- Right wall of an end table's storage trough; it carries the top. 300 a year.
- Datum: z from the floor; x right and y rearward from the table's middle. The outer face passes x 169 at z 240 and leans out 15°.
- Top boards rest on it at z 485, y -138 to 372.
- The front panel covers its end: a plane through y -237, z 240, leaning out 14°.
- A 25 mm rear panel butts on its inner face; that panel's outer face passes y 247.5, z 240, leaning out 24°.
- A 15 mm floor enters it: underside z 251, edge x 155.
- A 19 mm divider butts on it at y -110.
- A 24 mm cleat is glued and screwed to its inner face, level with the rim, at y 174 to 314. It holds down the rear top board, by which the full table may be lifted: 190 N up on this wall.
- Two 50 mm legs bear on its outer face and lower edge, at y ±191.
- Ahead of the divider, 215 mm high magazines stand on the floor; hands reach them over this wall.
- Load: 350 N down. Humidity varies.

This wall takes the top's load on its rim and passes it to the legs through its lower edge, so it is one deep board: 25 mm pine, edge-glued, with the grain level.

The rim is cut level although the board leans. Beside the magazines it drops in an S-curve from 485 to about 446 mm. Magazines reach 481 mm there, so a hand can grip them. The rim's edges are eased by 3 mm.

A level groove, 15.2 mm wide and 5 to 9 mm deep, takes the floor. It runs out under the front panel and stops behind the rear panel's end, so neither end shows.

Thickness is needed for the joints. Screw heads sit 10 mm deep, with 13 mm of wood under them at the rear panel. Under the floor's one screw the groove leaves only about 6 mm; that will do, as the glued groove carries the floor and the screw just draws it in. The 17 mm level dowel holes leave at least 7 mm outside. The board is sawn, then routed and bored on a 15 degree wedge, which keeps groove and dowels level.

The part in FreeCAD (millimetres):

```python
"""Right side."""

import FreeCAD as App
import Part
from FreeCAD import Vector
from math import acos, cos, radians, sin, tan

BOARD = 25
EASE = 3
KEEL_X, KEEL_Z, RIM_Z = 169, 240, 485
FRONT_Y, REAR_Y = -237, 253
SIDE_LEAN, FRONT_LEAN, REAR_LEAN = 15, 14, 24
SWEEP, SWEEP_R = [(-300, 445), (-222, 454), (-150, RIM_Z)], 110
DIVIDER_Y = -110
REAR_INSET = 5  # the rear panel stands in from the sides' ends
BOTTOM, BOTTOM_WIDTH, GROOVE_FIT = 15, 310, 0.2  # plywood, glued into a level groove in each side
BOTTOM_Z = 251  # a 215 x 280 magazine stands on its long edge under the shut lid
BLANK = 800  # longer than any board
TOP_DEPTH = 254
CLEAT = 24
CLEAT_PITCH = 50
HINGE_Y = 117
LEG = 50
FOOT_X, FOOT_Y, SPLAY, RAKE = 216, 255, 7, 15
BUN = 24.5
BUN_R = 16
SCREW_D = 4
CLEAR_D = 4.5
PILOT_D = 2.6
SEAT_D = 7.5
BODY_SCREW = 40
LONG_SCREW = 70
SINK, TIP_ROOM = 10, 1  # depth of a body screw's head, and room past a tip
LEG_SKEW = 12  # the leg screws rise from their buttons' holes, so that the lower one runs on into the bottom
CLEAT_SCREW_DOWN = 16
DOWEL_D = 8
DOWEL = 32
DIVIDER_DOWEL_Z, REAR_DOWEL_Z = (305, 450), (328, 410)
STEM_D = 9.5
STEM = 5
FRONT_SCREW_Z, REAR_SCREW_Z = (285, 413), (287, 369, 451)
LEG_BUTTON_AT = [(8, 295), (-8, 255)]  # across and along the leg
GROOVE = BOTTOM + GROOVE_FIT
HEAD_RISE = SCREW_D - SEAT_D / 2
DOWEL_HOLE = DOWEL / 2 + TIP_ROOM
BODY_PILOT = BODY_SCREW + SINK - BOARD + TIP_ROOM
LEG_SINK = STEM + TIP_ROOM
LEG_TILT = acos(cos(radians(SPLAY)) * cos(radians(RAKE)))
FOOT_Z = BUN_R * (1 - cos(LEG_TILT)) + (BUN - BUN_R) * sin(LEG_TILT)
X, Y, Z = Vector(1, 0, 0), Vector(0, 1, 0), Vector(0, 0, 1)


def wall(keel, lean, z, depth=0):
    """How far out a leaning face stands at height z, or a plane so deep behind it."""
    return keel + (z - KEEL_Z) * tan(radians(lean)) - depth / cos(radians(lean))


def on_side(y, z):
    """A place on the right side's inner face."""
    return Vector(wall(KEEL_X, SIDE_LEAN, z, BOARD), y, z)


def on_rear(z):
    """A place on the right side's inner face, in the middle of the rear panel's end."""
    return on_side(wall(REAR_Y, REAR_LEAN, z, REAR_INSET + BOARD / 2), z)


def leg_heads(across, along):
    """A screw's head in the front right leg, then in the rear right one."""
    heads = []
    for e in (-1, 1):
        leg = App.Placement(
            Vector(FOOT_X, e * FOOT_Y, FOOT_Z), App.Rotation(Y, -SPLAY) * App.Rotation(X, e * RAKE)
        )
        seat = App.Placement(Vector(LEG / 2, -e * across, along), App.Rotation(Y, 90))
        skew = App.Placement(Vector(0, 0, -LEG_SINK / 2), App.Rotation(Y, LEG_SKEW))
        heads.append(leg * seat * skew * App.Placement(Vector(0, 0, -LEG_SINK / 2), App.Rotation()))
    return heads


# From the table's coordinates to the board's own: outer face at z = 0, keel along the x axis
TO_SIDE = App.Placement(
    Vector(0, 0, 0), App.Rotation(X, -90 - SIDE_LEAN) * App.Rotation(Z, -90)
) * App.Placement(Vector(-KEEL_X, 0, -KEEL_Z), App.Rotation())
AT_FRONT = App.Placement(Vector(0, FRONT_Y, KEEL_Z), App.Rotation(X, 90 + FRONT_LEAN))
SIDE_END = App.Placement(
    Vector(0, REAR_Y, KEEL_Z), App.Rotation(Z, 180) * App.Rotation(X, 90 + REAR_LEAN)
)
REAR_JOINTS = [on_rear(z) for z in REAR_SCREW_Z]
BOTTOM_JOINT = on_side((FRONT_Y + REAR_Y) / 2, BOTTOM_Z + BOTTOM / 2)
FRONT_JOINTS = [
    App.Placement(
        Vector(wall(KEEL_X, SIDE_LEAN, z, BOARD / 2), wall(FRONT_Y, -FRONT_LEAN, z), z),
        App.Rotation(X, 90 + FRONT_LEAN),
    )
    for z in FRONT_SCREW_Z
]
DIVIDER_DOWELS = [App.Placement(on_side(DIVIDER_Y, z), App.Rotation(Y, 90)) for z in DIVIDER_DOWEL_Z]
REAR_DOWELS = [App.Placement(on_rear(z), App.Rotation(Y, 90)) for z in REAR_DOWEL_Z]
UPPER_HEADS, LOWER_HEADS = (leg_heads(across, along) for across, along in LEG_BUTTON_AT)
CLEAT_HEADS = [
    App.Placement(
        Vector(
            wall(KEEL_X, SIDE_LEAN, RIM_Z, BOARD) - CLEAT,
            HINGE_Y + TOP_DEPTH / 2 + e * CLEAT_PITCH / 2,
            RIM_Z - CLEAT_SCREW_DOWN,
        ),
        App.Rotation(Y, -90),
    )
    for e in (-1, 1)
]


def on_board(shape, place=App.Placement()):
    """A shape at a place on the table, in the board's own coordinates."""
    shape.Placement = TO_SIDE * place * shape.Placement
    return shape


def trim(board, faces):
    """Cuts off what lies beyond the joint faces."""
    for face in faces:
        beyond = Part.makeBox(2 * BLANK, 2 * BLANK, BLANK, Vector(-BLANK, -BLANK, 0))
        board = board.cut(on_board(beyond, face))
    return board


def bore(board, places, d, depth):
    """Holes that reach so deep to either side of their places."""
    for place in places:
        hole = Part.makeCylinder(d / 2, 2 * depth, Vector(0, 0, -depth))
        board = board.cut(on_board(hole, place))
    return board


def screw_seats(board, points):
    """A counterbore down to each screw's head, a countersink and a clearance hole."""
    depth = SINK + HEAD_RISE
    down = Vector(0, 0, -1)
    for p in points:
        head = Vector(p.x, p.y, -depth)
        board = board.cut(Part.makeCylinder(STEM_D / 2, depth, head))
        board = board.cut(Part.makeCone(SEAT_D / 2, 0, SEAT_D / 2, head, down))
        board = board.cut(Part.makeCylinder(CLEAR_D / 2, LEG, head, down))
    return board


# The side's upper edge, seen across the table: an S-curve beside the bin, then level
corners = [*SWEEP, (BLANK / 2, RIM_Z), (BLANK / 2, 0), (SWEEP[0][0], 0), SWEEP[0]]
outline = Part.Face(Part.makePolygon([Vector(0, y, z) for y, z in corners]))
profile = outline.extrude(Vector(BLANK, 0, 0))
bends = [
    e
    for e in profile.Edges
    if e.BoundBox.XLength > 1 and SWEEP[0][0] + 1 < e.CenterOfMass.y < 0
]
profile = profile.makeFillet(SWEEP_R, bends)

# An uncut board that rises from the x axis, its outer face at z = 0
blank = Part.makeBox(BLANK, BLANK, BOARD, Vector(-BLANK / 2, 0, -BOARD))

side = blank.common(on_board(profile))
rim = [e for e in side.Edges if e.BoundBox.ZLength < 1 and e.BoundBox.YMin > BOARD]
side = side.makeFillet(EASE, rim)
side = trim(side, [AT_FRONT, SIDE_END])

# The groove for the bottom is open behind the front panel, and stops behind the rear panel's end
stop = on_rear(BOTTOM_Z + GROOVE / 2)
groove_floor = BOTTOM_WIDTH / 2 + GROOVE_FIT
low = Vector(groove_floor, stop.y - GROOVE / 2, BOTTOM_Z)
high = Vector(groove_floor, stop.y - GROOVE / 2, BOTTOM_Z + GROOVE)
sides = Part.makePolygon([
    high,
    Vector(groove_floor, FRONT_Y - BOARD, BOTTOM_Z + GROOVE),
    Vector(groove_floor, FRONT_Y - BOARD, BOTTOM_Z),
    low,
])
end = Part.Arc(low, Vector(groove_floor, stop.y, stop.z), high).toShape()
groove = Part.Face(Part.Wire(sides.Edges + [end])).extrude(Vector(-BOARD, 0, 0))
side = side.cut(on_board(groove))

seats = [TO_SIDE.multVec(p) for p in REAR_JOINTS + [BOTTOM_JOINT]]
side = screw_seats(side, seats)
side = bore(side, FRONT_JOINTS, PILOT_D, BODY_PILOT)
side = bore(side, UPPER_HEADS + CLEAT_HEADS, PILOT_D, BODY_SCREW + TIP_ROOM)
side = bore(side, LOWER_HEADS, PILOT_D, LONG_SCREW + TIP_ROOM)
side = bore(side, DIVIDER_DOWELS + REAR_DOWELS, DOWEL_D, DOWEL_HOLE)

result = side.removeSplitter()
Part.show(result)
```
